Each of a robot's four wheel axles turns in two 6205 ball bearings (25 × 52 × 15 mm) that share one 52 mm bore in an aluminium housing, and this part keeps their outer rings apart. Their facing sides stand 13 mm apart, set by a sleeve of 31 mm outside diameter that turns with the axle between the inner rings. A skidding wheel pushes along the axle with about 380 N; the space is greased and sealed, and 800 are needed a year.

The length matters most. It must equal the inner sleeve's 13 mm, or clamping the bearings would load their balls sideways. A plain ring turned from 6061 bar does this, with both ends faced square.

The outside is 51.4 mm, so the ring slides down the 52 mm bore with 0.3 mm all round and leaves the locating to the bearings. The bore is 45 mm. That keeps the ring on the outer races and 7 mm clear of the turning sleeve.

With 0.4 mm chamfers inside, each end still has about 428 mm² of face. The outer races have corners rounded by about 1 mm, so they touch it only between about 46 and 50 mm diameter. That is about 300 mm², and 380 N presses with 1.3 MPa. Aluminium is ample, and it expands with the housing.

The model, in CadQuery:

```python
"""Axle ring."""

import cadquery as cq

SPACER_L = 13


def turned(profile):
    """Revolves corners (diameter, z) about Z."""
    return (
        cq.Workplane("XZ")
        .polyline([(d / 2, z) for d, z in profile])
        .close()
        .revolve(360, (0, 0), (0, 1))
    )


bore = 45
outside = 51.4
length = SPACER_L

result = turned(
    [(bore + 0.8, 0), (outside, 0), (outside, length), (bore + 0.8, length), (bore, length - 0.4), (bore, 0.4)]
)
```
